- Joins one motor, a landing leg and a propeller guard to a quadcopter's body.
- Datum: radius from the aircraft's centre, height from the root's lower seat.
- Root: between plates 24 mm and cheeks 18.3 mm apart, from radius 26.5; M3 clamp screws at 31 and 41. A body sleeve, 18.5 x 24.5 mm, ends at 61; a 1.5 mm foam strip, squeezed to 1 mm, seals it to the arm's shoulder.
- Motor: axis at 183.85, seat at height 19, 34 mm across, 22 high, air-cooled. Four M3 screws from below, opposite pairs 16 and 19 apart.
- Guard and leg: seat at height -9; M4 screw on the motor's axis into a lock nut, 7 across flats; a key 5 wide, 1.8 high, 12.5 outward of that axis.
- Inside: three 2.3 mm leads with a plug 22 x 5.4 x 13.4 mm, and a lamp lead, which leaves by the pod's underside, 45 degrees to the left or right of outward.
- Propeller from height 50 up.
- Loads: 12 N up; 60 N sideways at the motor.
- Drips, dust; 240 a year.

Leads, plug and cooling air all pass inside, so the arm is a hollow piece of sintered PA12, with the motor pod grown on.

- Between root and pod it is 18 mm wide, 23.5 mm high, with a 1.4 mm wall. The sideways load governs: 60 N x 98 mm / 395 mm³ = 15 MPa, against about 45 MPa.
- The root is 18 x 24 mm. Its bore narrows to 13.6 x 18 mm where it is clamped, which thickens the walls yet passes the plug. The clamp holes are 5.2 mm, to take metal tubes that carry the screws' squeeze.
- The pod is 41 mm across with a 1.6 mm wall, and clears the turning bell by 0.9 mm at its lip.
- The motor seat is 4 mm thick, with slots for air and an opening for the plug.
- The pod's floor has 7.2 mm holes for the driver, slots that drain it, and a hexagonal pocket for the lock nut.

The part in CadQuery (millimetres):

```python
"""Arm."""

import math
import cadquery as cq

WALL = 1.6  # sintered shells
PLAY = 0.25  # a side, between sintered pieces
CLEAR = {1.6: 1.9, 2: 2.4, 2.2: 2.6, 2.5: 2.9, 3: 3.4, 4: 4.5}  # clearance holes
MOTOR_PITCH = 260
ARM_R = MOTOR_PITCH / math.sqrt(2)
ARM_W, ARM_Z0, ARM_Z1, ARM_WALL = 18, 134, 158, 1.4
ARM_Z = (ARM_Z0 + ARM_Z1) / 2
TENON_R0, TENON_R1 = 26.5, 62
ARM_SCREW_R = (31, 41)
ARM_ROWS = (  # radius, half width at the crease, half width at the flats, underside, top
    (TENON_R1, 11.2, 10.6, 132, 160), (86, 9, 6, 134.5, 158), (156, 9, 6, 134.5, 158), (163, 10, 7, 132.5, 158.5), (172, 13, 10, 128.5, 160))
POD_D, POD_Z0, POD_Z1, POD_NECK_D = 41, 125, 170, 33
POD_FLOOR, SEAT_T = 3.5, 4
TENON_BORE, CLAMPED_R = (13.6, 18), 48  # lets the leads and their plug pass
LIMITER_D = 5
MOTOR_PLUG = (22, 5.4, 13.4)
KEY_R, KEY_W, KEY_H = 12.5, 5, 1.8  # clocks the guard on the pod
NAV_HOLE = (17, 2.9, 129)  # lamp lead: along and beside a line at 45 degrees from the motor's axis, and z
NUT_FLATS = 7
NUT_TURN = 15
BOND = 0.1
MOTOR_Z = 153
MOTOR_PATTERN = (16, 19)


def polar(radius, angle):
    return radius * math.cos(math.radians(angle)), radius * math.sin(math.radians(angle))


def bolt_circle(radius, count=4, start=45):
    return [polar(radius, start + 360 * k / count) for k in range(count)]


def both_sides(half):
    """A closed outline from its half at +x."""
    return [*half, *((-x, y) for x, y in reversed(half))]


def on_arm(radius, aside=0, angle=45):
    (x, y), (u, v) = polar(radius, angle), polar(aside, angle + 90)
    return x + u, y + v


MOTOR_SCREWS = [polar(MOTOR_PATTERN[k % 2] / 2, 45 + 90 * k) for k in range(4)]


def on_pod(z):
    """A workplane at height z, centred on the motor's axis."""
    return cq.Workplane("XY", origin=(ARM_R, 0, z))


def spun(profile):
    """Revolves a profile of (radius, height) about the motor's axis."""
    return cq.Workplane("XZ", origin=(ARM_R, 0, 0)).polyline(profile).close().revolve(360, (0, 0, 0), (0, 1, 0))


def bar(width, height, start, end, r):
    """A bar along the arm with rounded corners."""
    return cq.Workplane("YZ", origin=(start, 0, ARM_Z)).rect(width, height).extrude(end - start).edges("|X").fillet(r)


def arm_section(row, inset=0):
    radius, crease, flat, low, high = row
    half = ((flat - inset, low + inset), (crease - inset, ARM_Z + 1), (flat - inset, high - inset))
    points = both_sides(half)
    section = cq.Sketch().polygon([*points, points[0]]).vertices("<Y or >Y").fillet(1.8 - inset).reset()
    return section.moved(cq.Location(cq.Vector(0, 0, radius)))


def make_arm():
    """Hollow arm along +x, with its tenon and the motor pod. x = 0 is the aircraft's centre; the root's lower seat lies at z = 134."""
    outer, inner, floor = POD_D / 2, POD_D / 2 - WALL, POD_Z0 + POD_FLOOR

    arm = cq.Workplane("YZ").placeSketch(*[arm_section(row) for row in ARM_ROWS]).loft(ruled=True)
    tenon = bar(ARM_W, ARM_Z1 - ARM_Z0, TENON_R0, TENON_R1, 1.5).faces("<X").edges().chamfer(0.4)
    pod = spun([(0, POD_Z0), (POD_NECK_D / 2, POD_Z0), (POD_NECK_D / 2, POD_Z0 + 2), (outer, POD_Z0 + 2), (outer, POD_Z1 - 3), (outer - 1.4, POD_Z1), (0, POD_Z1)])
    pod = pod.edges(cq.selectors.RadiusNthSelector(-1)).edges(">Z").fillet(5)
    pod = pod.edges(cq.selectors.RadiusNthSelector(-1)).edges("<Z").fillet(2)
    arm = arm.union(tenon).union(pod)

    sections = [arm_section((TENON_R1 + 2, *ARM_ROWS[0][1:]), ARM_WALL + 0.3), *(arm_section(row, ARM_WALL) for row in ARM_ROWS[1:])]
    arm = (
        arm.cut(cq.Workplane("YZ").placeSketch(*sections).loft(ruled=True))
        .cut(bar(ARM_W - 2 * ARM_WALL, ARM_Z1 - ARM_Z0 - 2 * ARM_WALL, CLAMPED_R, TENON_R1 + 3, 1))
        .cut(bar(*TENON_BORE, TENON_R0, CLAMPED_R, 1.5))
        .cut(spun([(0, floor), (inner - 2, floor), (inner, floor + 2), (inner, POD_Z1 - 4), (inner - 1, POD_Z1 - 1), (inner - 1, POD_Z1), (0, POD_Z1)]))
    )

    seat = on_pod(MOTOR_Z - SEAT_T)
    arm = (
        arm.union(seat.circle((POD_D - WALL) / 2).extrude(SEAT_T))  # motor seat
        .cut(on_pod(MOTOR_Z - SEAT_T).circle(9 / 2).extrude(SEAT_T))
        .cut(on_pod(MOTOR_Z - SEAT_T).pushPoints(MOTOR_SCREWS).circle(LIMITER_D / 2 + BOND).extrude(SEAT_T))
        .cut(on_pod(MOTOR_Z - SEAT_T).center(-17, 0).rect(11, MOTOR_PLUG[2] + 1).extrude(SEAT_T).edges("|Z").fillet(2))  # the motor's plug is drawn up through here
    )
    for angle in (-90, 0, 90):  # the motor's cooling air leaves under it
        arm = arm.cut(on_pod(MOTOR_Z - SEAT_T).center(*polar(14.5, angle)).slot2D(13, 5, angle + 90).extrude(SEAT_T))
    for angle in (-120, -80, 80, 120):
        arm = arm.cut(on_pod(POD_Z0 + 2).center(*polar(17.6, angle)).slot2D(9, 2, angle + 90).extrude(POD_FLOOR))

    arm = (
        arm.union(on_pod(POD_Z0).circle(12 / 2).extrude(POD_FLOOR + 4))  # holds the leg's lock nut
        .cut(on_pod(floor).polyline(bolt_circle((NUT_FLATS + 2 * BOND) / math.sqrt(3), 6, NUT_TURN)).close().extrude(4))
        .cut(spun([(0, floor + 3), (NUT_FLATS / 2, floor + 3), (NUT_FLATS / 2 + 1, floor + 4), (0, floor + 4)]))  # leads the nut in
        .cut(on_pod(POD_Z0).circle(CLEAR[4] / 2).extrude(POD_FLOOR))
        .cut(on_pod(POD_Z0).pushPoints(MOTOR_SCREWS).circle(7.2 / 2).extrude(POD_FLOOR + 4))
    )
    key_x0, key_x1 = KEY_R - PLAY, POD_NECK_D / 2
    arm = arm.cut(on_pod(POD_Z0).center((key_x0 + key_x1) / 2, 0).rect(key_x1 - key_x0, KEY_W + 2 * PLAY).extrude(KEY_H + 0.2))

    for side in (1, -1):  # lead of the position lamp
        x, y = on_arm(NAV_HOLE[0], side * NAV_HOLE[1], side * 45)
        plane = cq.Plane(origin=(ARM_R + x, y, NAV_HOLE[2]), normal=(*polar(1, side * 45), -1))
        arm = arm.cut(cq.Workplane(plane).workplane(offset=-3).circle(2.4 / 2).extrude(9))

    screws = [(r, 0) for r in ARM_SCREW_R]
    return arm.cut(cq.Workplane("XY", origin=(0, 0, ARM_Z0)).pushPoints(screws).circle(LIMITER_D / 2 + BOND).extrude(ARM_Z1 - ARM_Z0))


result = make_arm()
```
